Joins a pipette controller's screw-on nose to its head and leads the air to a hose. Datum: the face where the nose stops, z up, x rearward.
- Nose: female thread 32 x 2 mm, z = -4 to 0; tightened to 450 N mm.
- Filter in the nose: 29 mm disc, upper edge at z = -4.2; pipettes push it up with 20 N.
- Gasket: 10.3 mm across, reaching z = 6.15 when free; wants 0.15 mm of squeeze on top.
- Deck: z = 2 to 4.8, its underside relieved to z = 2.5 over the shell ears, with a 13.9 mm wide hole and a 5.4 mm wide slot from it, out to x = 13.8.
- Shell ears: two, 9 mm wide, undersides at z = 1, starting 7.6 mm off the axis.
- Two 2.2 mm screws from below, at y = ±10.5, hold the stack to the cap above.
- Housing bore: 36.1 mm.
- Hose 4 x 2.5 mm, leaving rearward above the deck.
- 30,000 a year.

Acetal suits a thread that is used every day, and it moulds well: split jaws form the thread, a pin the hose's bore.

Two turns of thread sit on a skirt about 2.5 mm thick. The skirt ends at z = -4, just 0.2 mm above the filter, so the 20 N push lands on its edge and not on the gasket alone. Above it a 35.6 mm collar, 2 mm thick, bears on the deck. Two recesses, 1 mm deep and 0.3 mm clear at the sides, take the ears, so the screws clamp ears, collar and deck together. At 21 mm apart they see 450 / 21 = 21 N from the nose's torque. The 5 mm key in the slot sets which way the nipple points, but takes none of this: 0.2 mm clear at each side and 7.5 mm out, it bears after 1.5° of turn, and the screws, 0.15 mm clear in their holes, after 0.8°.

The hub is 13.4 mm across and holds the gasket's pocket, 10 mm wide and 6 mm deep. The nipple leaves the key's end at z = 9.3. It's 2.7 mm with a 3.25 mm barb, and reaches x = 13, so it passes up through the slot.

The model, in build123d:

```python
"""Head connector. The origin lies 7 mm above the face where the nose stops, so the brief's z is z here plus 7."""

import math
from build123d import *

DRAFT = 0.6
RIM_BOTTOM = -4.5
SCREW_CLEAR = 2.5
EAR_WIDE, EAR_THICK, EAR_Y = 9, 1.5, 7.6  # the head screws pass through an ear of each shell
THREAD_D = 32
THREAD_TOP = -7
THREAD_END = -11
COLLAR_D = 35.6
PAD_Z, HUB_D, SEAT_D, SEAT_TOP, KEY_WIDE, KEY_LONG = -5, 13.4, 10, -1, 5, 7.5
HEAD_PORT_Z, HEAD_SCREW_Y = 2.3, 10.5
HEAD_PORT = Pos(KEY_LONG, 0, HEAD_PORT_Z) * Rot(0, 90, 0)
NIPPLE_D, BARB_D, BARB_LONG, NIPPLE_BORE, NIPPLE_LONG = 2.7, 3.25, 2.2, 1.3, 5.5  # for hose 4 x 2.5


def post(d, high, taper=DRAFT):
    """A drafted pin along z, d across at its foot."""
    return Solid.make_cone(d / 2, d / 2 - high * math.tan(math.radians(taper)), high)


def pad(long, wide, high, taper=DRAFT):
    """A drafted block along z, long x wide at its foot."""
    less = 2 * high * math.tan(math.radians(taper))
    return Solid.make_loft([Wire.make_rect(long, wide), Pos(0, 0, high) * Wire.make_rect(long - less, wide - less)], ruled=True)


def turned(points):
    """A solid of revolution about z from (radius, z) corners."""
    return Solid.revolve(Face(Wire.make_polygon([(r, 0, z) for r, z in points])), 360, Axis.Z)


def nipple(sunk):
    """A barbed hose nipple along z, its root sunk into what carries it."""
    r, barb = NIPPLE_D / 2, NIPPLE_LONG - BARB_LONG
    return turned([(0, -sunk), (r + 0.2, -sunk), (r, barb), (BARB_D / 2, barb), (BARB_D / 2, barb + 0.3), (r - 0.15, NIPPLE_LONG), (0, NIPPLE_LONG)])


def duct(sunk):
    """A nipple's moulded bore along z, from `sunk` behind its root."""
    return Pos(0, 0, -sunk) * post(NIPPLE_BORE - 0.3, sunk + NIPPLE_LONG, -DRAFT)


def outward(place, y):
    """At a place, y off the seam, with z toward the left shell's wall."""
    return place * Pos(0, -y, 0) * Rot(90, 0, 0)


def ear(play):
    """Room for the left shell's ear, which lies between this part and the deck, with `play` at its sides and inner end."""
    return outward(Pos(0, 0, RIM_BOTTOM), EAR_Y - play) * pad(EAR_WIDE + 2 * play, 2 * EAR_THICK, 16, -DRAFT)


def connector_seat():
    """The gasket's seat and the airway above it."""
    return Pos(0, 0, THREAD_TOP) * post(SEAT_D, SEAT_TOP - THREAD_TOP) + Pos(0, 0, SEAT_TOP) * post(2.2, HEAD_PORT_Z + 0.9 - SEAT_TOP)


r = THREAD_D / 2
with BuildPart() as connector:
    add(turned([(0, THREAD_TOP), (r - 2.6, THREAD_TOP), (r - 2.4, THREAD_END), (r, THREAD_END), (r, THREAD_TOP), (COLLAR_D / 2, THREAD_TOP),
                (COLLAR_D / 2 - 0.1, PAD_Z), (HUB_D / 2, PAD_Z), (HUB_D / 2 - 0.1, SEAT_TOP + 1.7), (0, SEAT_TOP + 1.7)]))
    add(Pos(KEY_LONG / 2 - 1.25, 0, PAD_Z) * pad(KEY_LONG + 2.5, KEY_WIDE, HEAD_PORT_Z + 2.1 - PAD_Z))
    add(HEAD_PORT * nipple(1))
    add([connector_seat(), HEAD_PORT * duct(KEY_LONG), ear(0.3), Rot(0, 0, 180) * ear(0.3)], mode=Mode.SUBTRACT)
    with GridLocations(0, 2 * HEAD_SCREW_Y, 1, 2):
        Hole(SCREW_CLEAR / 2)

result = connector.part
```
